The heated wafer table of a bench tape mounter consists of two 6061 plates; this part centres the upper plate on the lower one and passes a spring's thrust to the bolt that sets the table's height. Heights count from the lower plate's top face: that plate has a 16 mm bore through its 12 mm, with an insulating disc below it; the upper plate has a 30 mm bore up to 5 mm, and the wafer's face lies at 13.5 mm. An M10 bolt on the axis, its head 19 mm across flats, 21 mm over the trimmed corners and 4 mm high, holds the plates down against up to 340 N at 80 °C; its head must stay clear of the wafer, the upper plate must lift off over it, and 60 sets a year are built.

Two plates have to share one axis, and a bolt head needs a firm seat between them. A stepped ring does both. I turn it from 6061, the plates' own alloy, so the fits hold when the table is hot, and anodise it black. Both seats are cut in one chucking, which keeps them concentric.

- **Spigot:** 15.96 mm in the 16 mm bore. It is 8 mm long and ends 4 mm above the insulator, so the shoulder always seats on the plate.
- **Upper seat:** 29.94 mm in the 30 mm bore. The 21 mm bolt head passes through that bore, so the upper plate comes off with the bolt in place. A 0.8 mm chamfer leads the plate on.
- **Height:** 7.5 mm. With the 4 mm head the top is at 11.5 mm, 2 mm under the wafer.
- **Bore:** 10.5 mm, so the bolt does not disturb the centring.

The head presses with about 340 N / 224 mm² = 1.5 N/mm², which is little for this alloy.

The part in build123d (millimetres):

```python
"""Centre collar."""

import math
from build123d import *

CLEAR = {3: 3.4, 4: 4.5, 5: 5.5, 6: 6.6, 10: 10.5}  # ISO 273
COLLAR_D, COLLAR_H, SPIGOT_D = 30, 7.5, 16


def outline(points):
    """A face through the corners (u, v) or (u, v, radius)."""
    spots, runs = [Vector(*p[:2]) for p in points], []
    for k, (p, here) in enumerate(zip(points, spots)):
        back, on = (spots[k - 1] - here).normalized(), (spots[(k + 1) % len(spots)] - here).normalized()
        r, half = p[2] if len(p) > 2 else 0, math.radians(back.get_angle(on)) / 2
        runs.append([here + back * (r / math.tan(half)), here + (back + on).normalized() * (r / math.sin(half) - r), here + on * (r / math.tan(half))] if r else [here])
    edges = []
    for run, after in zip(runs, runs[1:] + runs[:1]):
        edges += [Edge.make_three_point_arc(*run)] if len(run) > 1 else []
        edges += [Edge.make_line(run[-1], after[0])] if (run[-1] - after[0]).length > 1e-6 else []
    return Face(Wire(edges))


def turned(points, mode=Mode.ADD):
    """Revolves an outline (radius, z) about z."""
    revolve(Plane.XZ * outline(points), Axis.Z, mode=mode)


bore, r, spigot = CLEAR[10] / 2, COLLAR_D / 2 - 0.03, SPIGOT_D / 2 - 0.02
with BuildPart() as collar:
    turned([(bore, -8), (spigot - 0.5, -8), (spigot, -7.5), (spigot, 0), (r, 0), (r, COLLAR_H - 0.8), (r - 0.8, COLLAR_H), (bore, COLLAR_H)])

result = collar.part
```
